- Stands inside a hydraulic tank between the return from the cooler and the suction strainer, so that oil does not run straight from one to the other.
- Both connections are in the back wall, 773 and 547 mm from the tank's left side. This piece stands between them at 680 mm and runs forward from the back wall.
- There the tank is 554 mm deep inside. Floor and top are 244 mm apart, and the oil stands 195 mm high when filled, with the accumulator empty and the legs in. It falls to 167 mm once the accumulator is charged and the legs are out.
- Flow up to 60 L/min. Air must pass along the top, and the tank must drain fully from either side.
- Always wetted or splashed with oil.
- Quantity: 120 a year.

The oil should take the long way round, so a flat plate closes the back of the tank and leaves a gap at the front. At 440 mm long it leaves 114 mm. With the oil at its lowest, 167 mm, 60 L/min passes there at about 53 mm/s, slow enough for air bubbles to rise.

It is 243 mm high, 1 mm less than the room, so it cannot hold floor and top apart when the tank is welded. The two corners at the back wall are cut off by 25 mm. The upper opening lets air across; the lower one lets the last oil through to the drain.

The load is only slosh. S235 sheet of 3 mm is stiff enough when held along its back and top edges, and it welds well to walls of similar thickness. The outline is laser-cut, with no bends. It stays bare, since oil protects it and paint could flake into the strainer.

CAD program (FreeCAD, mm):

```python
"""Baffle, drawn lying flat: x runs forward from the tank's back wall, y runs up."""

import FreeCAD as App
import Part
from FreeCAD import Vector

SIDE_TUBE = (60, 60, 4)  # w, h, wall
BASE_H = SIDE_TUBE[1]
TANK_T = 3
TANK_FOOT_T = 10
TANK_TOP = 320
TANK_Z = BASE_H + TANK_FOOT_T
WALL_H = TANK_TOP - TANK_Z - 2 * TANK_T
BAFFLE_L = 440

height = WALL_H - 1
corner = 25  # lets air over and the last oil under

sketch = Part.makePolygon([
    Vector(corner, 0, 0),
    Vector(BAFFLE_L, 0, 0),
    Vector(BAFFLE_L, height, 0),
    Vector(corner, height, 0),
    Vector(0, height - corner, 0),
    Vector(0, corner, 0),
    Vector(corner, 0, 0),
])
part = Part.Face(sketch).extrude(Vector(0, 0, TANK_T))

result = part
Part.show(result)
```
